- Carries the field of a four-pole, 50 Hz capacitor motor that drives a small vacuum pump at about 1,400 rpm.
- Two end housings grip it: each has a 95.03 mm seat, 3 mm deep. Their shoulders stand 65 mm apart and are drawn together by bolts outside the core.
- The rotor inside is 53.3 mm across, with 22 bars skewed by 15°.
- It must hold 792 turns of 0.5 mm wire and 864 turns of 0.475 mm wire, in two windings a quarter period apart, with 0.2 mm film between wire and steel.
- The coils are wound beforehand and drawn in from the bore.
- Cooling air passes its ends; its outside is open to the room.
- 20,000 a year.

An alternating field calls for thin sheets, so the core is 130 stampings of 0.5 mm electrical steel, interlocked, with the outside ground to 95 mm for the housings.

24 slots give six per pole, which lets the two windings sit three slots apart. The number also differs from the rotor's 22, so teeth and bars never all line up. The bore is 54 mm, for an air gap of 0.35 mm.

The teeth are parallel, 3.4 mm wide, so no part of a tooth chokes the flux before the rest. The slots widen outward and end round, which suits a folded film. Each has about 64 mm². The wire takes 2 x (792 x 0.196 + 864 x 0.177) / 24 = 25.7 mm² of it, 40%, which can still be inserted. The 2 mm mouth passes the wires a few at a time. Behind the slots 6.8 mm of steel closes the magnetic path.

The model, in build123d:

```python
"""Stator core."""

import math
from functools import cache
from build123d import *

STATOR_D, STACK_L = 95, 65
STATOR_BORE, SLOTS, TOOTH_W, SLOT_R, SLOT_ARC_R, SLOT_MOUTH = 54, 24, 3.4, 28.3, 37.5, 2
SLOT_ROUND = SLOT_ARC_R * math.sin(math.pi / SLOTS) - TOOTH_W / 2


@cache
def slot_outline(inset=0.0):
    """One stator slot along +x, between parallel teeth, with a round bottom."""
    half = math.pi / SLOTS
    width = lambda r: r * math.tan(half) - (TOOTH_W / 2 + inset) / math.cos(half)
    near, far = SLOT_R + inset, SLOT_ARC_R - (SLOT_ROUND - inset) * math.sin(half)
    with BuildSketch() as slot:
        Polygon((near, -width(near)), (far, -width(far)), (far, width(far)), (near, width(near)), align=None)
        with Locations((SLOT_ARC_R, 0)):
            Circle(SLOT_ROUND - inset)
    return slot.sketch


stock = 0.0

with BuildPart() as core:
    with BuildSketch():
        Circle(STATOR_D / 2 + stock)
        Circle(STATOR_BORE / 2, mode=Mode.SUBTRACT)
        with PolarLocations(0, SLOTS):
            add(slot_outline(), mode=Mode.SUBTRACT)
        with PolarLocations(STATOR_BORE / 2, SLOTS):
            Rectangle(4, SLOT_MOUTH, mode=Mode.SUBTRACT)
    extrude(amount=STACK_L / 2, both=True)

result = core.part
```
